- Backbone of a mist head: water chamber in front, electronics behind. Datum: pole axis at the head's underside, +x forward. Upright face: x = 24.
- Deck, top at z = 8.5: M4 at (34.5, ±12), (12, ±26). Chamber legs, M4: (42, ±25), (94, ±22). Access from below: 28 x 19 mm at (72, ±19.5) and 7 at (37, 0).
- Rear cover posts, M4 (y, z): (±25, 34), (±43, 307). Shell lugs, M4: (12, ±43) at z = 320.
- Boards, M3, (y, z): 82 x 64 pattern round (0, 263); 32 x 40 round (±21, 200). Transistors, 5 W each: (34, 199), (-8, 199).
- Cell, M3: (-33, 120), (11, 120); nuts stand out 31 mm square.
- Hose fittings: 8 mm hexagon (15, 49), 14 mm (0, 71), tightened from behind. Grommets, 12 mm: (0, 24.5), (24, 304). Clip, M4: (-25, 56).
- Shell inside: |y| = 37 + 0.07z.
- Light. 300 a year.

One folded sheet can be frame, splash wall and heat sink together. Aluminium 5052 folds well, conducts and is light; 2 mm gives the clinch nuts a hold.

The foot folds forward onto the deck, so the chamber's legs clamp it there. The top folds back into a shelf at z = 320 for the shell's lugs. The sides fold back by 18 mm to stiffen the tall panel and lean with the shell, 2.5 mm from it. Each ends in a tab that stands on the deck.

The transistors shed up to 10 W. Over some 0.05 m² of surface at 10 W/m²K that is about 20 K above the air. They have M3 nuts straight in the sheet.

A window of 70 x 54 mm behind the large board lets air through and saves weight, and one of 33 mm square clears the cell's nuts. Holes of 14 and 20 mm let a socket spanner reach the hose fittings.

The model, in CadQuery:

```python
"""Bulkhead."""

from math import cos, radians, sin, tan
import cadquery as cq

CLEAR = {3: 3.4, 4: 4.5, 6: 6.6}  # clearance holes by thread, ISO 273 medium
CLINCH = {3: (4.2, 6.3, 1.5), 4: (5.4, 7.9, 2), 6: (8.7, 11, 4)}  # shank, body and height of the clinch nuts
BARB = {5: (0.8, 4.5, 8, 4, 4, 14, 2.5), 10: (1, 8, 14, 5, 6, 20, 4)}  # by thread: pitch, its length, hexagon, its height, hose bore, tail, waterway
GROMMET_HOLE = 12
FEED_THREAD, RETURN_THREAD = 5, 10  # M5 and M10 x 1
SHEET_T = 1
HEAD_HALF = 39
SIDE_LEAN = 4
SHELL_FLOOR = 2.5
COVER_SCREWS = [(side * y, z) for y, z in ((25, 34), (43, 307)) for side in (-1, 1)]
DECK_T = 6
DECK_X = (-27, 101)
DECK_CORNER = 12
DECK_TOP = SHELL_FLOOR + DECK_T
BULKHEAD_X, BULKHEAD_T, BULKHEAD_H, BULKHEAD_FLANGE, BULKHEAD_TAB, BULKHEAD_GAP = 24, 2, 320, 16, 10, 4.5
DECK_SCREWS = [(x, side * y) for x, y in ((34.5, 12), (12, 26)) for side in (-1, 1)]
LUG_X = 12
LUG_Y = 43
LUG_W = 22
LEGS = [(x, side * y) for x, y in ((42, 25), (94, 22)) for side in (-1, 1)]  # the chamber's
HATCH, HATCH_AT, DRIVER_HOLE = (28, 19, 4), (72, 19.5), 7  # a screwdriver reaches the discs' retainers through the deck
DISC_X = (54, 90)
RETAINER_R = 17
INLET_AT, OVERFLOW_AT, LEADS_AT, BLOWER_LEAD_AT = (15, 49), (0, 71), (0, 24.5), (24, 304)  # (y, z)
CLIP_AT = (-14, 56)
CLIP_REACH = 11
CLIP_SCREW = (CLIP_AT[0] - CLIP_REACH, CLIP_AT[1])
CELL_AT = (-11, 120)
CELL_EARS = [(side * 22, 0) for side in (-1, 1)]
CELL_WINDOW, BOARD_WINDOW = (33, 33, 3), (70, 54, 8)  # in the bulkhead: for the cell's nuts, and for the air behind the main board
BOARD_EDGE = 4
MAIN_BOARD, MAIN_AT = (90, 72), (0, 263)
DRIVER_BOARD, DRIVER_AT = (40, 48), [(21, 200), (-21, 200)]
FET_AT = (-13, -1)


def slope(degrees):
    return tan(radians(degrees))


def grid(x, y, centre=(0, 0)):
    """The four corners of a rectangle."""
    return [(centre[0] + i * x / 2, centre[1] + j * y / 2) for i in (-1, 1) for j in (-1, 1)]


def flange(plane, start, end, angle, length, t=SHEET_T, neck=None):
    """A flange left of the edge from start to end, with its bend (inside radius t) and a neck behind the edge; and the flange's plane.
    A panel's sheet lies on top of its plane, and a positive angle folds up. The flange's plane has x along the edge and y outward."""
    a, b = (plane.toWorldCoords(p) for p in (start, end))
    along = b - a
    section = cq.Plane(a, plane.zDir.cross(along), along)  # x outward, y through the sheet
    axis = 2 * t if angle > 0 else -t
    neck = neck or 2 * t

    def bent(x, y, share=1):
        """A point of the flat section, turned about the bend's axis."""
        turn = radians(angle * share)
        return (x * cos(turn) - (y - axis) * sin(turn), axis + x * sin(turn) + (y - axis) * cos(turn))

    folded = (
        cq.Workplane(section)
        .moveTo(-neck, 0)
        .lineTo(0, 0)
        .threePointArc(bent(0, 0, 0.5), bent(0, 0))
        .lineTo(*bent(length, 0))
        .lineTo(*bent(length, t))
        .lineTo(*bent(0, t))
        .threePointArc(bent(0, t, 0.5), (0, t))
        .lineTo(-neck, t)
        .close()
        .extrude(along.Length)
    )
    origin = section.toWorldCoords(bent(0, 0))
    leg = cq.Plane(origin, along, section.toWorldCoords(bent(0, t)) - origin)
    return folded, leg


def head_half(z):
    return HEAD_HALF + z * slope(SIDE_LEAN)


def seen_on(plane, *points):
    return [plane.toLocalCoords(cq.Vector(p)).toTuple()[:2] for p in points]


def hatches(height, more=0):
    """The openings under the discs' screws, reaching so much more outward; the drain passes through one."""
    return (
        cq.Workplane("XY")
        .pushPoints([(HATCH_AT[0], side * (HATCH_AT[1] + more / 2)) for side in (-1, 1)])
        .box(HATCH[0], HATCH[1] + more, height, centered=(True, True, False))
        .edges("|Z")
        .fillet(HATCH[2])
        .moveTo(DISC_X[0] - RETAINER_R, 0)
        .circle(DRIVER_HOLE / 2)
        .extrude(height)
    )


BULKHEAD = cq.Plane((BULKHEAD_X, 0, 0), (0, 1, 0), (1, 0, 0))  # the bulkhead's back; on it, points are (y, z)
CELL_SCREWS = [(CELL_AT[0] - u, CELL_AT[1] + v) for u, v in CELL_EARS]
LUG_SCREWS = [(LUG_X, side * LUG_Y) for side in (-1, 1)]


def board_holes(size, centre=(0, 0)):
    return grid(size[0] - 2 * BOARD_EDGE, size[1] - 2 * BOARD_EDGE, centre)


BOARD_SCREWS = board_holes(MAIN_BOARD, MAIN_AT) + [p for centre in DRIVER_AT for p in board_holes(DRIVER_BOARD, centre)]
FET_SCREWS = [(y - FET_AT[0], z + FET_AT[1]) for y, z in DRIVER_AT]

t = BULKHEAD_T
low, high = DECK_TOP + 2 * t, BULKHEAD_H - 2 * t
half = lambda z: head_half(z) - BULKHEAD_GAP - 3 * t

rows = [(half(low + 4 * t), low), (half(low + 4 * t), low + 4 * t), (half(high - 4 * t), high - 4 * t), (half(high - 4 * t), high)]
bulkhead = cq.Workplane(BULKHEAD).polyline(rows + [(-y, z) for y, z in rows[::-1]]).close().extrude(t)
for places, d in (
    (COVER_SCREWS + [CLIP_SCREW], CLINCH[4][0]),
    (CELL_SCREWS + BOARD_SCREWS + FET_SCREWS, CLINCH[3][0]),
    ([LEADS_AT, BLOWER_LEAD_AT], GROMMET_HOLE),
    ([INLET_AT], BARB[FEED_THREAD][2] + 6),  # a socket spanner reaches the barbs through these
    ([OVERFLOW_AT], BARB[RETURN_THREAD][2] + 6),
):
    bulkhead = bulkhead.pushPoints(places).circle(d / 2).cutThruAll()
for place, (width, height, corner) in ((CELL_AT, CELL_WINDOW), (MAIN_AT, BOARD_WINDOW)):
    bulkhead = bulkhead.cut(cq.Workplane(BULKHEAD).pushPoints([place]).box(width, height, 4 * t).edges("|X").fillet(corner))

foot = flange(BULKHEAD, (rows[0][0], low), (-rows[0][0], low), 90, DECK_X[1] - BULKHEAD_X - 2 * t, t)[0]
bulkhead = bulkhead.union(foot).edges("|Z").edges(">X").fillet(DECK_CORNER)
shelf = flange(BULKHEAD, (-rows[-1][0], high), (rows[-1][0], high), -90, BULKHEAD_X - t - LUG_X + LUG_W / 2 + 2, t)[0]
bulkhead = bulkhead.union(shelf)
for side in (-1, 1):
    edge = [(side * (half(z) + t), z) for z in (high - 5 * t, low + 5 * t)]
    wall, plane = flange(BULKHEAD, *edge[::side], -90, BULKHEAD_FLANGE, t, neck=1.25 * t)
    knee = DECK_TOP + 2 * t * (1 - sin(radians(SIDE_LEAN)))  # each side stands on a tab of its own
    ends = seen_on(plane, *[(x, side * (head_half(knee) - BULKHEAD_GAP), knee) for x in (BULKHEAD_X - t - BULKHEAD_FLANGE, BULKHEAD_X - 3 * t)])
    tab = flange(plane, *ends[::side], SIDE_LEAN - 90, BULKHEAD_TAB, t, neck=8 * t)[0]
    bulkhead = bulkhead.union(wall).union(tab)

bulkhead = bulkhead.cut(hatches(DECK_TOP + 2 * t, 2 * HATCH[2]))
for places, z, d in ((LEGS + DECK_SCREWS, DECK_TOP + t, CLEAR[4]), (LUG_SCREWS, BULKHEAD_H, CLINCH[4][0])):
    bulkhead = bulkhead.copyWorkplane(cq.Workplane("XY", origin=(0, 0, z))).pushPoints(places).hole(d, 2 * t)

result = bulkhead
```
